- Upright shaft that drives the orbiting scroll of a helium pump. The pump is welded shut, so nobody can service it.
- Seats, as heights above the lower bearing's underside: lower bearing, bore 25 mm, 0 to 15; lower balance weight, bore 32, 34 to 46; rotor, bore 32, 61 to 171; upper weight, bore 36, 197 to 222; main bearing's inner ring, bore 40, 233 to 251.
- The scroll's bush, bore 30, sits at 258 to 288, its axis 5 mm off the shaft's.
- The main bearing's ring and the bush go on from above, the rest from below.
- An 18 mm oil pickup tube enters the lower end, from -5 to 10.
- 2900 to 3500 rpm; 13 N m rated, 33 N m peak.
- Oil has to rise 0.3 m and reach both bearings and the bush. The lower bearing's housing stands round the shaft as a collar, bore 46, from 15 to 28; oil slung against it runs down into that bearing. The bush does not load the pin's outermost side.
- 1,500 a year.

The shaft has to carry torque, fix five seats and pump its own oil.

- **Material and process:** 42CrMo4 bar, turned. The pin is induction hardened because it runs in a bush; the seats are ground. Reliefs 0.3 mm deep let the wheel run out at the shoulders.
- **Steps:** diameters grow from 25 to 36 mm going up, so bearing, rotor and weights slide on from below.
- **Pin:** 29.95 mm across and 5 mm off centre, it stays within 20 mm of the shaft's axis, the radius of the main bearing's bore. That ring can therefore pass over the pin.
- **Strength:** peak torque puts 33 / 0.005 = 6600 N on the pin. At its 28.35 mm neck that gives 6600 × 18 / 2240 = 53 MPa.
- **Oil:** a 7.5 mm gallery leans outward by 1.5 degrees. At the bush's cross hole its outer wall lifts oil (304 × 0.0155)² / 19.6 = 1.1 m at 2900 rpm. A 0.6 mm flat on the unloaded side spreads it along the bush and down to the main bearing. A 1.5 mm hole feeds the lower bearing.

The part in CadQuery (millimetres):

```python
"""Crankshaft. Its lower end on z = 0, the lower bearing's underside on z = 5, the crank pin toward +x. The gallery slings the oil up; 0.2 l/min or more pass the cross hole, the pin's unloaded flat and the main bearing."""

from math import cos, radians, sin
import cadquery as cq

ORBIT = 5
PIN_D = 30
PIN_NECK = 2.5
PIN_RELIEF = 0.8
PIN_FLAT = 0.6
PIN_PLAY = 0.05
MAIN_BEARING_Z, LOWER_BEARING_Z, SHAFT_Z, PIN_Z, PIN_L = 404, 171, 166, 426, 32
MAIN_BEARING, LOWER_BEARING = (40, 80, 18), (25, 52, 15)  # NU208 and 6205: bore, outside, width
PICKUP_D = 18
PICKUP_SEAT = 15
GALLERY_D = 7.5
BEARING_FEED = (1.5, 25)
GALLERY_FOOT, GALLERY_LEAN = cq.Vector(ORBIT, 0, PICKUP_SEAT + 3), 1.5  # leaning outward, it raises oil 1.1 m at 2900 rpm, against a lift of 0.31
BUSH_FEED = (3, PIN_Z + PIN_L / 2 - SHAFT_Z)  # the cross hole to the pin's flat: diameter, height on the shaft
STACK_Z = 232
STACK_L = 110
ROTOR_BORE = 32
UPPER_WEIGHT = (368, 25, 48.3, 36)
LOWER_WEIGHT = (205, 12, 44, ROTOR_BORE)


def turn(profile):
    """Revolves a closed profile of (radius, z) about z."""
    return cq.Workplane("XZ").polyline(profile).close().revolve(360, (0, 0, 0), (0, 1, 0))


SHAFT_SEATS = [(d, z0 - SHAFT_Z, z1 - SHAFT_Z) for d, z0, z1 in (  # ground: lower bearing k5, rotor, upper weight, main bearing m5
    (LOWER_BEARING[0] + 0.01, SHAFT_Z + 1, LOWER_BEARING_Z + LOWER_BEARING[2]), (ROTOR_BORE + 0.05, LOWER_WEIGHT[0] - 1, STACK_Z + STACK_L),
    (UPPER_WEIGHT[3] + 0.05, UPPER_WEIGHT[0] - 1, UPPER_WEIGHT[0] + UPPER_WEIGHT[1]), (MAIN_BEARING[0] + 0.02, MAIN_BEARING_Z, PIN_Z))]
SHAFT_RELIEFS = [(d, z1 - 2) for d, _, z1 in SHAFT_SEATS[:-1]] + [SHAFT_SEATS[-1][:2]]  # the wheel runs out at each shoulder
CRANK_PIN = (PIN_D - PIN_PLAY, PIN_Z - SHAFT_Z, PIN_Z + PIN_L - SHAFT_Z)
GALLERY_WAY = cq.Vector(sin(radians(GALLERY_LEAN)), 0, cos(radians(GALLERY_LEAN)))


def gallery_point(z):
    return GALLERY_FOOT + GALLERY_WAY * ((z - GALLERY_FOOT.z) / GALLERY_WAY.z)


(lower, l0, l1), (rotor, r0, r1), (upper, u0, u1), (main, m0, m1) = SHAFT_SEATS
pin, root, top = CRANK_PIN
steps = [(lower - 1, 0), (lower, l0), (lower, l1), (31, l1), (31, r0 - 2), (rotor, r0), (rotor, r1), (35.5, r1), (35.5, u0 - 1), (upper, u0), (upper, u1), (48, u1), (48, m0), (main, m0), (main, m1)]

shaft = turn([(0, 0), *[(d / 2, z) for d, z in steps], (0, root)])
for d, z in SHAFT_RELIEFS:
    inner, outer = d / 2 - 0.3, d / 2 + 1
    shaft = shaft.cut(turn([(inner, z), (outer, z), (outer, z + 2), (inner, z + 2)]))

neck = cq.Workplane("XY", origin=(ORBIT, 0, root)).circle(pin / 2 - PIN_RELIEF).extrude(PIN_NECK)
crank_pin = (
    cq.Workplane("XY", origin=(ORBIT, 0, root + PIN_NECK))
    .circle(pin / 2)
    .extrude(PIN_L - PIN_NECK)
    .faces(">Z")
    .edges()
    .chamfer(0.8)
)
flat = cq.Workplane("XY", origin=(ORBIT + pin / 2 - PIN_FLAT, 0, root + PIN_NECK)).box(
    PIN_D, 2 * PIN_D, PIN_L, centered=(False, True, False)
)
shaft = shaft.union(neck).union(crank_pin.cut(flat))

pickup = turn([(0, 0), (PICKUP_D / 2 + 0.5, 0), (PICKUP_D / 2, 0.9), (PICKUP_D / 2, GALLERY_FOOT.z), (0, GALLERY_FOOT.z)])
gallery = (
    cq.Workplane(cq.Plane(GALLERY_FOOT - GALLERY_WAY, (0, 1, 0), GALLERY_WAY))
    .circle(GALLERY_D / 2)
    .extrude(top)
)
shaft = shaft.cut(pickup).cut(gallery)
for d, z in (BEARING_FEED, BUSH_FEED):
    shaft = shaft.cut(cq.Workplane("YZ", origin=gallery_point(z).toTuple()).circle(d / 2).extrude(PIN_D))

result = shaft
```
